A car jack's screw draws two 28 mm cross pins together, and the pins must stop when their axes are 72.5 mm apart, before the arms stand upright. The part that does this sits on the 14 mm screw between the pins and is fixed to it. The screw has a round neck for that purpose, 12.4 mm in diameter with a 3 mm profile radius, centred 49 mm from the first pin's axis. When the jack is lowered empty, the same part pushes the first pin outward, with 0.3 mm of play. The arms leave 27 mm between the ribs of their walls. A user who pumps on at the stop can press with 33 kN. Wet, salted roads; 100,000 a year.

Both jobs need only a tube of the right length. The pins' round sides are 72.5 − 28 = 44.5 mm apart at the stop, and 0.3 mm of play leaves 44.2 mm. It is sawn from S355 tube, 20 mm outside with a 2.5 mm wall, tumbled and zinc plated.

The 15 mm bore slides over the screw at assembly. A bead is then rolled in all round, 1.05 mm deep outside, which seats in the screw's neck. That takes no pin, thread or weld.

If a user pumps on at the top and the bead gives, the tube moves 0.3 mm and becomes a strut between the two pins. Its wall then carries 33 kN / 137 mm² = 240 MPa. The ends touch the round pins only on short lines and will dent there, which I accept at a stop.

The model, in CadQuery:

```python
"""Sleeve."""

from math import cos, radians, sqrt
import cadquery as cq

ARM = 170  # pivot to trunnion
PIVOT_X = 17
HIGHEST = 83.5  # the arms' slope at the upper stop
TRUNNION_D = 28
NECK_Z, NECK_R, NECK_D, BEAD_DEPTH = -49, 3, 12.4, 1.05  # a shallow round neck, into which the sleeve is rolled
SLEEVE_D, SLEEVE_T, SLEEVE_Z = 20, 2.5, -TRUNNION_D / 2 - 0.3
RAISED_SPAN = 2 * (PIVOT_X + ARM * cos(radians(HIGHEST)))
SLEEVE_L = RAISED_SPAN - TRUNNION_D / 2 + SLEEVE_Z  # the nut runs against it at full height
crimped = True

r = SLEEVE_D / 2
bore_r = r - SLEEVE_T
bottom = SLEEVE_Z - SLEEVE_L

# half section, down the outside and up the bore
profile = cq.Workplane("XZ").moveTo(r, SLEEVE_Z)
if crimped:  # a bead is rolled in all round
    h = sqrt(NECK_R**2 - (NECK_R - BEAD_DEPTH) ** 2)
    profile = profile.lineTo(r, NECK_Z + h).threePointArc((r - BEAD_DEPTH, NECK_Z), (r, NECK_Z - h))
profile = profile.lineTo(r, bottom).lineTo(bore_r, bottom)
if crimped:
    h = sqrt(NECK_R**2 - (NECK_D / 2 + NECK_R - bore_r) ** 2)
    profile = profile.lineTo(bore_r, NECK_Z - h).threePointArc((NECK_D / 2, NECK_Z), (bore_r, NECK_Z + h))
sleeve = profile.lineTo(bore_r, SLEEVE_Z).close().revolve(360, (0, 0, 0), (0, 1, 0))

result = sleeve
```
